This part hangs a portable work light from a nail or from pipe up to 22 mm across, and folds away when not in use. It turns on a fixed pin, 3.6 mm thick and 4.1 mm long, that stands out from a flat lug. An M2 pan head screw with a 5 mm washer seats on the pin's end and must not stick out. Between lug and hook goes a rubber ring, 6 mm across and 1.5 mm thick, to be squeezed by a fifth. A ledge 6.6 mm below the pin's axis is there to stop the swing when the hook is upright. Folded, it is caught between two fingers 6.3 mm apart, 24 to 28 mm from the axis. The pull is 30 N, anywhere across the opening. Outdoor use; 50,000 a year.

Glass-filled nylon (PA6-GF30) is stiff, does not rust and moulds the hinge details in. The mould parts in the hook's middle plane, with two side cores for the eye.

The shank is 6 mm wide and 5 mm thick, so it slides between the fingers. The arch's underside is 50.5 mm above the pin, and the 26 mm way in past the turned-in tip lets a 22 mm pipe through. The slope between shank and arch bends most at its foot, where it is about 4.6 mm deep. With the pull 30 mm out it carries 30 x 31 = 930 Nmm there, and 930 / 16.7 = 56 MPa, about half of what moist PA6-GF30 bears.

Round the pin the hook swells at the back to make room for the eye. A counterbore 2 mm deep hides screw and washer, and a recess 1.1 mm deep, with 0.1 mm of gap to the lug, squeezes the ring by 20%. The heel is square in front, so it lands on the ledge. Both faces carry shallow pockets with ribs.

The part in CadQuery (millimetres):

```python
"""Hook."""

import cadquery as cq

FRAME_H = 110
HOOK_T = 5
HOOK_Z = 2
HOOK_RIM = 0.9
HOOK_POCKET = 0.5
HOOK_TAIL = 6.5
HOOK_BACK, LAP_GAP = -6.1, 0.1
HOOK_OUTLINE = [(HOOK_BACK, -HOOK_TAIL, 0.8), (-LAP_GAP, -HOOK_TAIL, 0.8), (-LAP_GAP, 38, 4), (8.5, 50.5, 4), (32.8, 50.5, 3), (31.3, 41, 1.2),
                (28.3, 41, 0.8), (28.3, 39, 0.8), (35.5, 39, 4), (38.3, 55, 7), (6.5, 55, 5), (HOOK_BACK, 37.5, 8)]  # x, y, corner radius
HOOK_RIBS = [(-3, 8, 0), (-3, 27.5, 0), (2.5, 47, -35), (20.7, 53, 90)]  # x, y, angle
EYE_R, EYE_RUN, EYE_BORE, EYE_SINK = 4.4, 7.5, 3.9, 5.2  # the eye swells behind the shank
RING_GAP = 1.2
RING_SEAT = 6.8
PIN_L = 4.1

outline = cq.Face.makeFromWires(
    cq.Wire.makePolygon([cq.Vector(x, y, 0) for x, y, _ in HOOK_OUTLINE], close=True)
)
for x, y, radius in HOOK_OUTLINE:
    corner = min(outline.Vertices(), key=lambda v: (v.Center() - cq.Vector(x, y, 0)).Length)
    outline = outline.fillet2D(radius, [corner])

# the pockets between the ribs, as solids
cells = (
    cq.Workplane("XY")
    .add(outline.outerWire().offset2D(-HOOK_RIM))
    .toPending()
    .extrude(HOOK_POCKET)
)
for x, y, angle in HOOK_RIBS:
    rib = cq.Workplane("XY").box(8, 1.2, 4 * HOOK_POCKET).rotate((0, 0, 0), (0, 0, 1), angle)
    cells = cells.cut(rib.translate((x, y, 0)))
cells = cells.edges("|Z").filter(lambda e: e.Center().y < HOOK_RIBS[1][1] + 1).fillet(0.6)

# drafted both ways from the middle of the hook
blank = (
    cq.Workplane("XY")
    .add(outline.outerWire())
    .toPending()
    .extrude(HOOK_Z + EYE_R + 1, both=True, taper=0.6)
    .translate((0, 0, HOOK_Z))
)

back = HOOK_Z - HOOK_T / 2
hook = (
    cq.Workplane("YZ")  # the heel is square in front, as a stop
    .polyline([(-HOOK_TAIL + 0.3, back), (-EYE_R / 2, -EYE_R), (EYE_R / 2, -EYE_R), (EYE_RUN, back)])
    .close()
    .extrude(FRAME_H, both=True)
    .edges("|X and <Z")
    .fillet(3)
    .union(cq.Workplane("XY", origin=(0, 0, HOOK_Z)).box(2 * FRAME_H, 2 * FRAME_H, HOOK_T))
    .intersect(blank)
    .faces(">Z")
    .edges()
    .fillet(0.3)
    .cut(cells.translate((0, 0, HOOK_Z + HOOK_T / 2 - HOOK_POCKET)))
    .cut(cells.solids("not <Y").translate((0, 0, back)))
)
hook = (
    hook.copyWorkplane(cq.Workplane("ZY", origin=(HOOK_BACK, 0, 0)))
    .cboreHole(EYE_BORE, EYE_SINK, -HOOK_BACK - PIN_L, -HOOK_BACK)
    .cut(cq.Workplane("YZ").circle(RING_SEAT / 2).extrude(-RING_GAP))
)

result = hook
```
